Each sliding door leaf of a model tram needs its glazing. The leaf is 18 mm wide and 1.5 mm thick, and moves inside a pocket 3 mm deep.

Heights from the leaf's foot:
- a runner from 0 to 4 mm, and another from 73.5 to 77.5 mm, both of which slide in slots and must stay clear;
- two openings, each 13 mm wide and centred on the leaf, from 39 to 59 mm and from 60.5 to 70 mm.

Requirements:
- close both openings, clear to look through;
- sit on the leaf's rear face and leave at least 0.8 mm of free depth in the pocket;
- not reach past the leaf's edges, since two leaves meet when shut;
- stand a finger's touch and indoor light;
- 4,000 a year.

One rectangle of clear acetate, 0.5 mm thick, covers both openings. With the 1.5 mm leaf it makes 2 mm in a 3 mm pocket, so 1 mm stays free.

It is 17 mm wide. That gives a 2 mm lap for glue on each side of the openings and keeps the edge 0.5 mm inside the leaf, clear of the other leaf when they shut.

The pane runs from 4 to 72.5 mm above the foot, much lower than the openings need. It so fills the space between the runners and leaves both free. The leaf is then equally thick over almost its whole height and has no step halfway up to catch in the pocket. A plain outline, laser-cut from sheet, is enough.

CAD program (CadQuery, mm):

```python
"""Door pane. Heights (z) count from the ground under the tram; the leaf's foot is at z = 39."""

import cadquery as cq

GLAZE = 0.5
DOOR_W = 18
DOOR_SILL = 42
DOOR_TOP = 112.5

w = DOOR_W - 1
z0 = DOOR_SILL + 1
z1 = DOOR_TOP - 1
t = GLAZE

result = cq.Workplane("XY", origin=(0, 0, (z0 + z1) / 2)).box(w, t, z1 - z0)
```
